Four small modules, 192 g together, need one carrier under the canopy of a spraying drone, so that they leave the aircraft as a unit. The carrier stands on four rubber mounts with M3 threads.

Datum is the carrier's centre, with the nose toward -y. The mounts are at (±102, 13) and (±42, -14). A flight controller, 62 × 36 mm, sits in the middle with a receiver on its back. A 38 × 30 mm module goes at x = +70 and another at x = -70. All are held by foam tape.

A sealing rib of the canopy surrounds the space: its sides are at x = ±122, and its front corners run straight from (±122, -12) to (±100, -30). The carrier sways on its mounts and mustn't touch the rib.

Damp air, rotor vibration, 2,000 a year.

The modules need a flat, fairly stiff surface and the mounts need four holes, so a plain sheet is enough. I use 1.5 mm 5052-H32, which resists damp well and weighs about 34 g here. A laser cuts outline and holes together, and with no bend there is no second operation.

The plate is 216 × 40 mm. That backs every module fully and leaves over 4 mm of metal outside each 3.4 mm hole. The two inner front holes fall in the gaps between the controller and the side modules, so a key reaches all four screws with the modules in place.

Square front corners would come within about 2 mm of the canopy's rib. I cut them off by 12 × 12 mm, which opens that gap to more than 9 mm and lets the carrier sway.

CAD program (CadQuery, mm):

```python
"""Avionics tray."""

import cadquery as cq

SIDES = (1, -1)
TRAY = (216, 40)
TRAY_Y = -250
TRAY_T = 1.5
TRAY_FEET = [(s * x, y) for x, y in ((102, -237), (42, -264)) for s in SIDES]


def both(half):
    """An outline from its +x half."""
    return half + [(-x, y) for x, y in reversed(half)]


tray = (
    cq.Workplane("XY")
    .polyline(both([(TRAY[0] / 2, TRAY[1] / 2), (TRAY[0] / 2, -8), (TRAY[0] / 2 - 12, -TRAY[1] / 2)]))
    .close()
    .extrude(TRAY_T)
    .edges("|Z")
    .fillet(3)
    .faces(">Z")
    .workplane(origin=(0, 0, 0))
    .pushPoints([(x, y - TRAY_Y) for x, y in TRAY_FEET])
    .hole(3.4)
)

result = tray
```
